- Swings a robot's tool through 90° when a rack moves past it.
- Datum: the wrist shaft's axis, with the tool hanging down.
- Rack: module 2, 20° teeth, pitch line 30 mm from the axis, moving vertically, force up to 1.87 kN. From the hanging position it moves down, and the rack's side of the sector follows it.
- Shaft: 20 mm, with a 6 x 6 x 20 mm key that stands 2.5 mm proud and faces directly away from the rack. A sector tooth must then point at the rack.
- Bushes on both sides: 20.2 mm between their ends.
- Cover: 19 mm from the axis, on the side away from the rack. Roof: 34 mm above the axis.
- 40 a year.

A full wheel of this pitch radius would be 32 mm to its tips and foul the cover at 19 mm. Only a sector fits: ten teeth of module 2 over 120°, on a 36 mm hub that clears the cover by 1 mm.

The 90° turn uses 7.5 teeth. The rest leaves 18° beyond the mesh in the hanging position and 12° in the raised one. The blank ends in the middle of a gap on both sides, so no thin partial tooth is left.

At 1.87 kN the torque is 56 N m, which presses the key's side with 112 MPa. That and the tooth load suit quenched and tempered 42CrMo4, which needs no hardening after cutting.

The width is 20 mm, with 0.1 mm to each bush. The blank is milled and reamed, then hobbed. The keyway is broached opposite a tooth, which sets the timing.

CAD program (build123d, mm):

```python
"""Sector. The shaft's axis is z; with the tool hanging down, y points up and the rack is on the -x side."""

from functools import cache
from math import acos, cos, degrees, hypot, pi, radians, sin, tan
from typing import NamedTuple
from build123d import *

LEAD_IN = 0.5


class Gear(NamedTuple):
    module: float
    teeth: int
    width: int

    @property
    def radius(self):
        return self.module * self.teeth / 2

    @property
    def pitch(self):
        return self.module * pi


BACKLASH = 0.08
KEYWAY_CORNER = 0.5
PIVOT_BUSH = (20, 26, 32)
WRIST_GEAR = Gear(2, 30, 20)
SECTOR = (78, 198)
SECTOR_HUB = 36
SECTOR_KEY = (6, 3.5, 20)


def both(size):
    return -size / 2, size / 2


def middle(span):
    return (span[0] + span[1]) / 2


def extent(span):
    return span[1] - span[0]


def polar(radius, angle):
    return radius * cos(radians(angle)), radius * sin(radians(angle))


def outline(plane, x, y, radius=0):
    """A rectangle between the given limits, with round corners."""
    with BuildSketch(plane) as sketch:
        with Locations((middle(x), middle(y))):
            RectangleRounded(extent(x), extent(y), radius) if radius else Rectangle(extent(x), extent(y))
    return sketch.sketch


def shape(plane, *corners):
    """A polygon of corners (x, y) or (x, y, radius)."""
    with BuildSketch(plane) as sketch:
        Polygon(*[c[:2] for c in corners], align=None)
        for x, y, radius in (c for c in corners if len(c) == 3):
            fillet(sketch.vertices().sort_by_distance((x, y, 0))[0], radius)
    return sketch.sketch


def turned(*corners):
    """Adds a body of revolution about z, from corners (diameter, z) or (diameter, z, radius)."""
    revolve(shape(Plane.XZ, *[(d / 2, *rest) for d, *rest in corners]), Axis.Z)


@cache
def hole_form(*corners):
    """The room that a stepped hole takes, from corners (diameter, depth)."""
    with BuildPart() as form:
        turned((0, -corners[0][1]), *[(d, -depth) for d, depth in corners], *([(0, -corners[-1][1])] if corners[-1][0] else []))
    return form.part


def holes(places, *corners):
    with Locations(*places):
        add(hole_form(*corners), mode=Mode.SUBTRACT)


def seat_bore(places, d, depth):
    """A fitting bore with its lead-in."""
    holes(places, (d + 2 * LEAD_IN, 0), (d, LEAD_IN), (d, depth))


def gear_outline(gear):
    """Involute teeth of 20 degrees, one of them on +x."""
    base, root, tip = gear.radius * cos(radians(20)), gear.radius - 1.25 * gear.module, gear.radius + gear.module
    involute = lambda r: tan(acos(base / r)) - acos(base / r)
    half = lambda r: degrees((gear.pitch / 2 - BACKLASH) / 2 / gear.radius + involute(gear.radius) - involute(max(r, base)))
    start, step = max(base, root), 360 / gear.teeth
    flank = (start, (2 * start + tip) / 3, tip)
    with BuildSketch() as sketch:
        with BuildLine():
            for angle in (k * step for k in range(gear.teeth)):
                for side in (-1, 1):
                    ThreePointArc(*[polar(r, angle + side * half(r)) for r in flank])
                    if start > root:
                        Line(polar(root, angle + side * half(root)), polar(start, angle + side * half(start)))
                ThreePointArc(polar(tip, angle - half(tip)), polar(tip, angle), polar(tip, angle + half(tip)))
                ThreePointArc(polar(root, angle + half(root)), polar(root, angle + step / 2), polar(root, angle + step - half(root)))
        make_face()
    return sketch.sketch


def keyway_depth(shaft, key):
    """From the axis to the floor of a hub's keyway (DIN 6885)."""
    return shaft / 2 + key[0] - key[1] + 0.3


def sector_outline():
    """The blank ends in the middle of a gap on both sides, and runs from there to the hub."""
    reach, root, hub = WRIST_GEAR.radius + 3 * WRIST_GEAR.module, WRIST_GEAR.radius - 1.5 * WRIST_GEAR.module, SECTOR_HUB / 2
    turn = degrees(acos(hub / root))
    with BuildSketch() as sketch:
        with BuildLine():
            ThreePointArc(polar(reach, SECTOR[0]), polar(reach, middle(SECTOR)), polar(reach, SECTOR[1]))
            Polyline(polar(reach, SECTOR[1]), polar(root, SECTOR[1]), polar(hub, SECTOR[1] + turn))
            ThreePointArc(polar(hub, SECTOR[1] + turn), polar(hub, middle(SECTOR) + 180), polar(hub, SECTOR[0] - turn))
            Polyline(polar(hub, SECTOR[0] - turn), polar(root, SECTOR[0]), polar(reach, SECTOR[0]))
        make_face()
        fillet(sketch.vertices().filter_by(lambda v: abs(hypot(v.X, v.Y) - root) < 0.1), 7.5)
    return sketch.sketch


with BuildPart() as sector:
    extrude(sector_outline(), WRIST_GEAR.width / 2, both=True)
    extrude(gear_outline(WRIST_GEAR), WRIST_GEAR.width / 2, both=True, mode=Mode.INTERSECT)
    seat_bore([Pos(0, 0, WRIST_GEAR.width / 2)], PIVOT_BUSH[0], WRIST_GEAR.width)
    extrude(outline(Plane.XY, (0, keyway_depth(PIVOT_BUSH[0], SECTOR_KEY)), both(SECTOR_KEY[0]), KEYWAY_CORNER), WRIST_GEAR.width / 2, both=True, mode=Mode.SUBTRACT)

result = sector.part
```
